- Job: close the cable room under a robot's base, so that dust and mice stay out. It carries no load but its own weight.
- Datum: the base's turning axis; z = 0 is the floor that the base stands on.
- Opening to fill: a circle of 161 mm radius, joined by a neck 190 mm wide to a rear box from x = −242 to −175 and y = ±151.
- Seats: five faced bosses at z = 5 with M4 threads. Three are at 150 mm radius (0°, 90° and 270°), and two at x = −231, y = ±120.
- Nothing may touch the floor.
- It comes off when the cables are serviced.
- 600 a year.

With only 5 mm between the seats and the floor, this has to be a flat plate with flush screws. I take 4 mm aluminium sheet, which leaves 1 mm under it. It doesn't rust on a damp floor, and it takes an M4 countersink 2.25 mm deep with metal to spare.

The outline follows the opening with a 2 mm gap all round (1.6 mm at the four hollow corners), enough for the rough cast wall. So it is a disc of 159 mm radius, a neck 186 mm wide and a rear box 298 mm wide, all in one piece. Laser cutting makes that shape without a tool. The five holes are then drilled and countersunk in a jig. They lie 9 mm from the edge.

Left open, the 2 mm gap stops mice but not dust. So once the plate is screwed on, and before the base is set on the floor, I have the gap filled all round with silicone sealant, wiped flush with the plate's underside so that it stays clear of the floor. At the seats, whose facing cuts into the wall, the bead is up to 5 mm wide. The silicone is a neutral-cure one, because the kind that gives off acetic acid corrodes the iron and the copper contacts in the room. The bead is cut when the plate comes off, and laid anew afterwards.

The part in build123d (millimetres):

```python
"""Floor plate. Here z = 0 is its underside, which lies 1 mm above the floor. Neutral-cure silicone fills the gap round it."""

import math
from build123d import *

CLEAR = {3: 3.4, 4: 4.5, 5: 5.5, 6: 6.6, 8: 9, 10: 11, 16: 18}
STAND = (Align.CENTER, Align.CENTER, Align.MIN)


def outline(circles, grow=0):
    """The face round circles (x, y, r), taken anticlockwise; a negative r is a hollow corner."""
    runs = []
    for (x0, y0, r0), (x1, y1, r1) in zip(circles, circles[1:] + circles[:1]):
        turn = math.atan2(y1 - y0, x1 - x0) - math.acos((r0 - r1) / math.hypot(x1 - x0, y1 - y0))
        out = Vector(math.cos(turn), math.sin(turn))
        runs.append((Vector(x0, y0) + out * (r0 + grow), Vector(x1, y1) + out * (r1 + grow)))
    edges = []
    for (a, b), (c, _) in zip(runs, runs[1:] + runs[:1]):
        edges += [Edge.make_line(a, b), Edge.make_tangent_arc(b, b - a, c)]
    return Face(Wire(edges))


FLOOR_T = 4
FLOOR_HOLES = [Rot(0, 0, way) * Pos(150, 0) for way in (0, 90, 270)] + [Pos(-231, y) * Rot(0, 0, 180) for y in (120, -120)]
FLOOR_PLAN = [(0, 0, 159), (-131, 96, -3), (-174, 96, -3), (-185, 141, 8), (-232, 141, 8), (-232, -141, 8), (-185, -141, 8), (-174, -96, -3), (-131, -96, -3)]


def sheet(face, thickness, *holes):
    """A flat piece with its sets of holes, each (diameter, places)."""
    with BuildPart() as piece:
        extrude(face, thickness, dir=(0, 0, 1))
        for d, places in holes:
            with Locations(*places):
                Cylinder(d / 2, thickness, align=STAND, mode=Mode.SUBTRACT)
    return piece.part


SUNK_D = 9  # ISO 10642 M4


def countersunk(face, thickness, screws, *holes):
    """A flat piece whose M4 screws enter from below."""
    with BuildPart() as cover:
        add(sheet(face, thickness, (CLEAR[4], screws), *holes))
        with Locations(*screws):
            Cone(SUNK_D / 2, CLEAR[4] / 2, (SUNK_D - CLEAR[4]) / 2, align=STAND, mode=Mode.SUBTRACT)
    return cover.part


result = countersunk(outline(FLOOR_PLAN), FLOOR_T, FLOOR_HOLES)
```
